The magnet body of a spring-applied brake must pull a flat steel armature, 42 to 103 mm in diameter, across 0.25 mm against 650 N. It houses a coil 59 to 85 mm in diameter and 13.5 mm long, giving 395 ampere-turns when hot, whose leads leave at 90°, 9 mm behind the front face, and twelve 6 mm springs that press 54 N each at 14.2 mm length with the armature 0.2 mm away. Three M4 screws enter 7.4 mm from the front at 47.5 mm radius (0, 120, 240°) and three enter 7.5 mm from the rear at 47 mm radius (60, 180, 300°). A 30 mm shaft passes through, and a 104.1 mm housing bore slides over from the rear after the leads are fitted; 3,000 a year.

This body carries the magnetic flux, so it is mild steel S235, turned from a slug and zinc plated.

A ring-shaped window from 58 to 86 mm, 15 mm deep, leaves 0.5 mm round the coil for potting and two pole rings at the front. Lifting 650 N takes about 1.1 mWb. Behind the window 5 mm of steel remains, which carries that at 1.2 T, below saturation. The two air gaps use about 290 of the 395 ampere-turns.

Spring holes are 14 mm deep: with the 0.2 mm gap they give the fitted length. They lie in the outer pole at 47.5 mm radius, each 15° from the nearest screw. Threads are 8.7 mm deep at both ends.

The outside is 104 mm, to centre in the housing, and the 36 mm bore clears the shaft by 3 mm. A 5 mm hole lets the leads out, and a groove 2 mm deep from there to the rear shelters them while the housing slides on.

CAD program (CadQuery, mm):

```python
"""Field cup."""

import math
import cadquery as cq

LEAD_IN = 0.5
PITCH = {2.5: 0.45, 3: 0.5, 4: 0.7, 6: 1.0, 8: 1.25}
S_BRAKE_PLUG = 172
BRAKE_D = 104
S_CUP, CUP_L, CUP_BORE = 162, 20, 36
WINDOW_IN = 58
WINDOW_OUT = 86
WINDOW_L = 15
CUP_LEAD_D = 5
LEAD_GROOVE_D, LEAD_GROOVE_H = 6, 2  # the leads lie in it while the housing goes over the cup
SPRINGS = 12
SPRING_R = 47.5
SPRING_HOLE_D = 6.4
SPRING_HOLE_L = 14
SPACER_R = 47.5
SPACER_ANGLES, BRAKE_SCREW_R, BRAKE_SCREW_ANGLES = (0, 120, 240), 47, (60, 180, 300)


def polar(r, angle):
    return (r * math.cos(math.radians(angle)), r * math.sin(math.radians(angle)))


def ring_of(r, angles):
    return [polar(r, a) for a in angles]


def turned(points):
    """A solid revolved about z, from (radius, z) points."""
    return cq.Workplane("XZ").polyline(points).close().revolve(360, (0, 0, 0), (0, 1, 0))


def tap_depths(d, thread):
    """Depth of the full thread and of the drilled hole under it."""
    return thread, thread + 1.6 * PITCH[d]


def blind_holes(d, thread, plane, spots):
    """Tapped blind holes as solids, with the drill's point."""
    core, (_, drilled) = (d - PITCH[d]) / 2, tap_depths(d, thread)
    hole = turned([(0, 0), (d / 2, 0), (d / 2, -thread), (core, -thread), (core, -drilled), (0, -drilled - 0.6 * core)]).val()
    return cq.Workplane(plane).pushPoints(spots).eachpoint(lambda loc: hole.moved(loc), useLocalCoordinates=True)


BRAKE_SCREWS = ring_of(BRAKE_SCREW_R, BRAKE_SCREW_ANGLES)
SPACERS = ring_of(SPACER_R, SPACER_ANGLES)
SPRING_SEATS = ring_of(SPRING_R, [(k + 0.5) * 360 / SPRINGS for k in range(SPRINGS)])
CUP_THREAD = 8.7


def bush_outline(d, bore, length, edge=LEAD_IN):
    return [(bore / 2 + edge, 0), (d / 2 - edge, 0), (d / 2, edge), (d / 2, length - edge), (d / 2 - edge, length), (bore / 2 + edge, length), (bore / 2, length - edge), (bore / 2, edge)]


S_BRAKE_LEADS = S_BRAKE_PLUG - 1
LEAD_GROOVE_AT = (0, (BRAKE_D + LEAD_GROOVE_D) / 2 - LEAD_GROOVE_H)

window = cq.Workplane("XY").circle(WINDOW_OUT / 2).circle(WINDOW_IN / 2).extrude(WINDOW_L)
spring_holes = cq.Workplane("XY").pushPoints(SPRING_SEATS).circle(SPRING_HOLE_D / 2).extrude(SPRING_HOLE_L)
lead_hole = (
    cq.Workplane("XZ", origin=(0, BRAKE_D / 2, S_BRAKE_LEADS - S_CUP))
    .circle(CUP_LEAD_D / 2)
    .extrude((BRAKE_D - WINDOW_OUT) / 2 + 2)
)
lead_groove = (
    cq.Workplane("XY", origin=(0, 0, S_BRAKE_LEADS - S_CUP))
    .center(*LEAD_GROOVE_AT)
    .circle(LEAD_GROOVE_D / 2)
    .extrude(CUP_L)
)

cup = (
    turned(bush_outline(BRAKE_D, CUP_BORE, CUP_L))
    .cut(window)
    .cut(spring_holes)
    .cut(blind_holes(4, CUP_THREAD, cq.Plane(origin=(0, 0, 0), xDir=(1, 0, 0), normal=(0, 0, -1)), SPACERS))
    .cut(blind_holes(4, CUP_THREAD, cq.Plane(origin=(0, 0, CUP_L), xDir=(1, 0, 0), normal=(0, 0, 1)), BRAKE_SCREWS))
    .cut(lead_hole)
    .cut(lead_groove)
)

result = cup
```
